The wheel axles of a small robot hang from its body on upright M8 threaded rods. This part joins a rod to one of the body's horizontal bars.

- The bar's outer face is upright, with a slot along its middle that takes M5 hammer nuts.
- The rod's axis stands 15 mm out from that face.
- One M8 nut (13 mm across flats) clamps the part from above and one from below, so that the height can be set.
- The screws into the slot are driven from outside with the rod already in place.
- Load: up to 100 N along the rod, either way.
- The joint must not turn about a single screw.
- Eight a year, for indoor use.

A piece that joins an upright face to a vertical rod is an angle, so I saw it from stock: 25 x 25 x 3 mm aluminium angle, 44 mm wide, with three drilled holes. No bending or welding is needed.

One leg lies on the bar with two 5.5 mm holes, 28 mm apart. Two screws stop it turning, and at 14 mm to each side of the rod they leave the key a straight way in. A single screw in the middle would be hidden behind the rod.

The other leg stands out and has an 8.5 mm hole, 15 mm from the corner. The M8 nut's corners stay 4.5 mm clear of the upright leg.

With 100 N on the rod, the standing leg bends over 12 mm: 1,200 N·mm on 44 x 3² / 6 = 66 mm³ is 18 MPa, low for 6063-T6.

The model, in CadQuery:

```python
"""Rod lug. The bar's face lies on y = 0 and the lug's top on x = 0; x runs down, y outward and z along the bar."""

import cadquery as cq

SIDES = (-1, 1)
THIN = 3
CLEAR = {3: 3.4, 4: 4.5, 5: 5.5, 6: 6.6, 8: 9}  # clearance holes
ANGLE_LEG, ANGLE_HOLE = 25, 15  # 25 x 25 x 3 angle for brackets and lugs
LUG_W = 44
LUG_PITCH = 28

width = LUG_W

bar_holes = (
    cq.Workplane("XZ")
    .pushPoints([(ANGLE_HOLE, side * LUG_PITCH / 2) for side in SIDES])
    .circle(CLEAR[5] / 2)
    .extrude(-THIN)
)
rod_hole = cq.Workplane("YZ").center(ANGLE_HOLE, 0).circle(8.5 / 2).extrude(THIN)

angle = (
    cq.Workplane("XY")
    .polyline([
        (0, 0),
        (ANGLE_LEG, 0),
        (ANGLE_LEG, THIN),
        (THIN, THIN),
        (THIN, ANGLE_LEG),
        (0, ANGLE_LEG),
    ])
    .close()
    .extrude(width / 2, both=True)
    .cut(bar_holes)
    .cut(rod_hole)
)

result = angle
```
